At the front, a robot's steel shell is held to its frame by two hidden screws. Each needs a small piece on the shell to pass through; 600 a year.

Datum: the screw's axis, on the upper face of a level sheet that belongs to the frame. That sheet carries an M4 thread, and the screw comes from above. The shell's inner face is 12.4 mm in front of the axis, 1.2 mm thick and nearly upright; your piece is fixed to it permanently. The shell is rolled and welded, so its front may end up 2 mm nearer or farther than drawn.

While the shell is lowered, your piece passes through a notch 42 mm wide that ends 18 mm behind the axis and lies 7 degrees askew to it. The load is a knock or a pull by hand, 100 N at most.

The shell's front can be 2 mm out either way, and that settles the main feature: a slot pointing at the shell instead of a round hole. It is 5 mm wide and 9 mm long, so an M4 screw can move 2.5 mm each way.

The rest is a flat rectangle of 2 mm DC01, laser-cut with no bend, which lies on the frame's sheet. It ends 12.3 mm in front of the axis, about 0.1 mm short of the shell, close enough for a small weld. Behind, it stops at 10 mm, which leaves 5.5 mm of metal past the slot and about 6 mm to the end of the askew notch.

At 30 mm wide it gives a good length of weld and still passes the notch with at least 4.5 mm on each side. A 100 N pull on 30 mm of weld is slight. Two millimetres are stiff enough under the screw's head where it bridges the slot.

CAD program (build123d, mm):

```python
"""Shell tab."""

from math import hypot, radians, tan
from build123d import *

FRONT_X = -350
DECK_Z = 357
BOW_R = 1300
FRONT_LEAN = 5
SLOT_HIGH = 187
SKIN_T = 1.2
RIM_D = 8
RIM_Z = DECK_Z - RIM_D / 2
TAB_X, TAB_Y, TAB_W = -312, 160, 30
DECK_GAP = 2  # takes the scatter of the rolled and welded shell
SHEET_T = 2
THIN_T = 1.5
TAB_RUN = FRONT_X + BOW_R + (RIM_Z - SLOT_HIGH - THIN_T) * tan(radians(FRONT_LEAN)) - TAB_X  # from the bow's centre at the tabs' height
TAB_REACH = BOW_R - SKIN_T - hypot(TAB_RUN, TAB_Y) - 0.12


def panel(x0, x1, y0, y1, r=0, mode=Mode.ADD):
    with Locations(((x0 + x1) / 2, (y0 + y1) / 2)):
        if r:
            RectangleRounded(abs(x1 - x0), abs(y1 - y0), r, mode=mode)
        else:
            Rectangle(abs(x1 - x0), abs(y1 - y0), mode=mode)


with BuildPart() as tab:
    with BuildSketch():
        panel(-TAB_REACH, 10, -TAB_W / 2, TAB_W / 2, 1)
        SlotCenterToCenter(2 * DECK_GAP, 5, mode=Mode.SUBTRACT)
    extrude(amount=SHEET_T)

result = tab.part
```
